- Holds one side of an air cylinder's dovetail foot down on a mounting plate, two to a plate.
- Datum: the plate's top face (z 0) and the cylinder's middle plane (y 0).
- Foot: a 45° flank, on the line from y 22 at z 0 inward to y 17 at z 5, its lower edge rounded 0.4.
- Plate: 50 long, its edge at y 39.25, with M5 threads at x ±15, y 33 for ISO 10642 screws, tightened to 3 N·m.
- A machine bolt's head, 10 across, stands up at x 0, y 31.75 to z 4.
- A carriage sweeps over everything at z 4.8.
- The cylinder's guide rod runs above the foot, from z 11.8 up, and reaches out to y 27. The screws are driven from above, past it.
- The load may pull the cylinder up with 400 N.
- Must not rust in a workshop. 8,000 a year.

With 4.8 mm of height, the clamp can only be a thin bar used as a lever. It is 4 mm thick, which leaves 0.8 mm under the carriage, and 50 mm long like the plate.

Its underside is relieved by 0.35 mm except for a heel 2.5 mm wide at the outer edge. The screws therefore load only the heel and the 45° nose. At 3 N·m each M5 pulls roughly 3 kN. With about 5 mm from screw to heel and 18 mm from heel to nose, some 1.7 kN reaches the foot, far above the 400 N. Without the relief the bar could lie flat on the plate and leave the foot loose.

The lever bends where three holes weaken it: two countersinks that bring the screw heads flush, and an 11 mm hole for the bolt's head. 1.7 kN × 13 mm on 46 mm³, at the top where the countersinks are widest, is about 480 MPa. Normalised C45 yields at some 340 MPa, so it must be cold-drawn C45, which yields just above 500 MPa, to be tested. It is milled from below, then from above, and zinc plated.

The part in CadQuery (millimetres):

```python
"""Dovetail clamp. It stands on its heel, so that the screws draw its nose down on the barrel's foot."""

import cadquery as cq

CLEARANCE = {3: 3.4, 4: 4.5, 5: 5.5, 6: 6.6, 8: 9}
FOOT_Y = 22  # where the dovetail's 45 degree flank would meet the base
PLATE_L, PLATE_W = 50, 78.5
PLATE_HOLE_Y, CLAMP_SCREW_X = 63.5 / 2, 15
CLAMP_SCREW_Y = 33  # their heads pass the guide rod on a straight driver
CLAMP_T, CLAMP_NOSE, CLAMP_RELIEF, CLAMP_HEEL = 4, 0.8, 0.35, 2.5  # its screws are tightened to 3 N m
CSK_D = 11.2  # takes an ISO 10642 M5 head
BOLT_ROOM_D = 11

nose_y, edge = FOOT_Y - CLAMP_T + CLAMP_NOSE, PLATE_W / 2
clamp = (
    cq.Workplane("YZ")
    .polyline([(FOOT_Y - CLAMP_RELIEF, CLAMP_RELIEF), (edge - CLAMP_HEEL, CLAMP_RELIEF), (edge - CLAMP_HEEL, 0), (edge, 0), (edge, CLAMP_T),
               (nose_y, CLAMP_T), (nose_y, CLAMP_T - CLAMP_NOSE)])
    .close()
    .extrude(PLATE_L / 2, both=True)
    .copyWorkplane(cq.Workplane("XY", origin=(0, 0, CLAMP_T)))
    .pushPoints([(CLAMP_SCREW_X, CLAMP_SCREW_Y), (-CLAMP_SCREW_X, CLAMP_SCREW_Y)])
    .cskHole(CLEARANCE[5], CSK_D, 90)
    .pushPoints([(0, PLATE_HOLE_Y)])
    .hole(BOLT_ROOM_D)
)

result = clamp
```
